The planet carrier of a servo gearbox, which is also its output shaft, passes 18.5 N·m at peak from three planets to a belt pulley, with 1,160 N of belt pull 15.5 mm from the shaft's front end, the datum. The pulley (bore 19, length 19, low key 6 × 4 × 18, two M4 set screws at its middle, 180° and 270° from the key) stops at 25 mm; a 25 mm lip seal runs at 30.5 to 35.5, and bearings of 25 × 47 × 12 and 25 × 37 × 7 start at 38 and 78. The planets, 22.8 across and 15 wide over their 14 mm washers, are centred at 64.65 on an 18 mm radius and turn on 7 mm pins with 5 mm noses, inside ring teeth 56.4 across; a 15.6 mm sun on a 19 mm hub enters from the rear as far as 57. The front end needs an M6 puller thread, and 5,000 are made a year.

Cage and shaft are one piece, so no joint lies between the planet pins and the pulley's seat. It is turned from heat-treated 42CrMo4, then milled, and the journals and pulley seat are ground.

At the front bearing's middle the belt bends the shaft with 1,160 × 28.5 = 33 N·m, about 22 MPa in the solid 25 mm section. The cage is 54 mm across, 1.2 mm clear of the ring teeth. Its three windows are 15.3 mm long, which leaves the planets 0.3 mm of end play, and 29 mm wide, so each planet goes in from the side.

Each pin carries 18,500 / (3 × 18) = 343 N between a 6 mm front wall and a 4.7 mm rear wall. The holes are 5 mm in front and 7 mm behind, so a pin pushed in from the rear stops on its shoulder. A 20 mm bore from the rear clears the sun's hub by 0.5 mm. Two sunk flats take the set screws without burring the pulley seat.

CAD program (CadQuery, mm):

```python
"""Carrier. The finished solid has z = 0 at the shaft's front end, and z points to the rear.
The stations below, such as REAR_BEARING and CAGE_FRONT, count from the gearbox's mounting face, 45 behind that end.
"""

from math import cos, hypot, radians, sin
import cadquery as cq

TAP_DRILL = {2.5: 2.05, 3: 2.5, 4: 3.3, 5: 4.2, 6: 5.0, 10: 8.5}
BEARINGS = {"6005": (25, 47, 12), "6805": (25, 37, 7), "6905": (25, 42, 9), "6202": (15, 35, 11), "6000": (10, 26, 8)}
SEAT_FIT = 0.01
SLIP_FIT = 0.02
LEAD_IN = 0.5
SHAFT_END, PULLEY_SHOULDER = -45, -20
REAR_BEARING = 33
MODULE = 0.6
SUN_TEETH = 24
PLANET_TEETH = 36
PLANETS = 3
PLANET_R = MODULE * (SUN_TEETH + PLANET_TEETH) / 2
PIN_D, PIN_NOSE_D = 7, 5  # the nose finds the washers and needles, and its shoulder stops the pin
OUTPUT_D, OUTPUT_CHAMFER, JOURNAL_D, SHOULDER_D = 19, 1.5, 25, 28
END_SCREW, END_THREAD, END_DRILLED, END_SINK_D = 6, 13, 16, 7.6
CAGE_D, CAGE_FRONT, CAGE_REAR, CAGE_BORE, CAGE_FLOOR = 54, 6, 32, 20, 10.5
WINDOW_FRONT, WINDOW_H, WINDOW_W, WINDOW_R, WINDOW_FLOOR = 12, 15.3, 29, 4.5, 4.5  # a planet with its washers has 0.3 of end play
WAIST_D = 52.6  # its flanks are the windows' lead-ins
KEY_W = 6
KEY_H = 4
KEY_L = 18
KEY_SEAT = 2.5
KEYWAY_R, KEYWAY_LAND, SET_FLAT_W, SET_FLAT_R = 1.3, 0.2, 5, 9
KEY_STATION = PULLEY_SHOULDER - KEYWAY_LAND - KEYWAY_R - KEY_L / 2
PULLEY_W = 16
CHEEK_T = 1
STAKE_H = 0.5
SET_SCREW_ANGLES = (180, 270)
PULLEY_L = PULLEY_W + 2 * (CHEEK_T + STAKE_H)
BELT_STATION = PULLEY_SHOULDER - PULLEY_L / 2
CARRIER_END = REAR_BEARING + BEARINGS["6805"][2]


def polar(radius, angle):
    return radius * cos(radians(angle)), radius * sin(radians(angle))


def circle_of(pcd, count, first=0):
    return [polar(pcd / 2, first + 360 * k / count) for k in range(count)]


PIN_HOLES = circle_of(2 * PLANET_R, PLANETS)


def chamfered(corners):
    """(diameter, z) points of a turned outline; a third number in a corner is its chamfer."""
    points = []
    for k, (d, z, *chamfer) in enumerate(corners):
        if not chamfer:
            points.append((d, z))
            continue
        for near in (corners[k - 1], corners[(k + 1) % len(corners)]):
            share = chamfer[0] / hypot((near[0] - d) / 2, near[1] - z)
            points.append((d + (near[0] - d) * share, z + (near[1] - z) * share))
    return points


def turned(corners):
    """A turned piece; corners go once around its half section."""
    points = [(d / 2, z) for d, z in chamfered(corners)]
    return cq.Workplane("XZ").polyline(points).close().revolve(360, (0, 0), (0, 1))


def from_origin(origin, corners):
    return [(d, z - origin, *chamfer) for d, z, *chamfer in corners]


CARRIER_OUTSIDE = from_origin(SHAFT_END, [
    (OUTPUT_D - SLIP_FIT, SHAFT_END, OUTPUT_CHAMFER), (OUTPUT_D - SLIP_FIT, PULLEY_SHOULDER), (JOURNAL_D + SEAT_FIT, PULLEY_SHOULDER, LEAD_IN),
    (JOURNAL_D + SEAT_FIT, CAGE_FRONT - 1), (SHOULDER_D, CAGE_FRONT - 1), (SHOULDER_D, CAGE_FRONT), (CAGE_D, CAGE_FRONT, LEAD_IN),
    (CAGE_D, CAGE_REAR, LEAD_IN), (SHOULDER_D, CAGE_REAR), (SHOULDER_D, REAR_BEARING), (JOURNAL_D + SEAT_FIT, REAR_BEARING), (JOURNAL_D + SEAT_FIT, CARRIER_END, LEAD_IN)])
CARRIER_BORE = from_origin(SHAFT_END, [
    (END_SINK_D, SHAFT_END), (END_SCREW, SHAFT_END + (END_SINK_D - END_SCREW) / 2), (END_SCREW, SHAFT_END + END_THREAD), (TAP_DRILL[END_SCREW], SHAFT_END + END_THREAD),
    (TAP_DRILL[END_SCREW], SHAFT_END + END_DRILLED), (0, SHAFT_END + END_DRILLED), (0, CAGE_FLOOR), (CAGE_BORE, CAGE_FLOOR), (CAGE_BORE, CARRIER_END, LEAD_IN)])
WINDOW_MIDDLE = WINDOW_FRONT + WINDOW_H / 2
WAIST = from_origin(SHAFT_END, [
    (d, WINDOW_MIDDLE + side * (WINDOW_H / 2 + LEAD_IN - (CAGE_D - d) / 2)) for d, side in ((CAGE_D + 1, -1), (WAIST_D, -1), (WAIST_D, 1), (CAGE_D + 1, 1))])

carrier = turned(CARRIER_OUTSIDE + CARRIER_BORE[::-1]).cut(turned(WAIST))

window = (
    cq.Workplane("XY", origin=(WINDOW_FLOOR, 0, WINDOW_MIDDLE - SHAFT_END))
    .box(CAGE_D / 2, WINDOW_W, WINDOW_H, centered=(False, True, True))
    .edges("|X").fillet(WINDOW_R)
)
for k in range(PLANETS):
    carrier = carrier.cut(window.rotate((0, 0, 0), (0, 0, 1), 360 * k / PLANETS))

pin_noses = cq.Workplane("XY").pushPoints(PIN_HOLES).circle(PIN_NOSE_D / 2).extrude(CARRIER_END - SHAFT_END)
pins = (
    cq.Workplane("XY", origin=(0, 0, CAGE_REAR - SHAFT_END))
    .pushPoints(PIN_HOLES).circle(PIN_D / 2).extrude(WINDOW_MIDDLE - CAGE_REAR)
)
carrier = carrier.cut(pin_noses).cut(pins)

keyway = (
    cq.Workplane("XY", origin=(OUTPUT_D / 2 - KEY_SEAT, 0, KEY_STATION - SHAFT_END))
    .box(KEY_H, KEY_W, KEY_L + 2 * KEYWAY_R, centered=(False, True, True))
    .edges("|X").fillet(KEYWAY_R)
)
carrier = carrier.cut(keyway)

set_flat = (
    cq.Workplane("XY", origin=(SET_FLAT_R, 0, BELT_STATION - SHAFT_END))
    .box(OUTPUT_D, OUTPUT_D, SET_FLAT_W, centered=(False, True, True))
)
for a in SET_SCREW_ANGLES:
    carrier = carrier.cut(set_flat.rotate((0, 0, 0), (0, 0, 1), a))

result = carrier
```
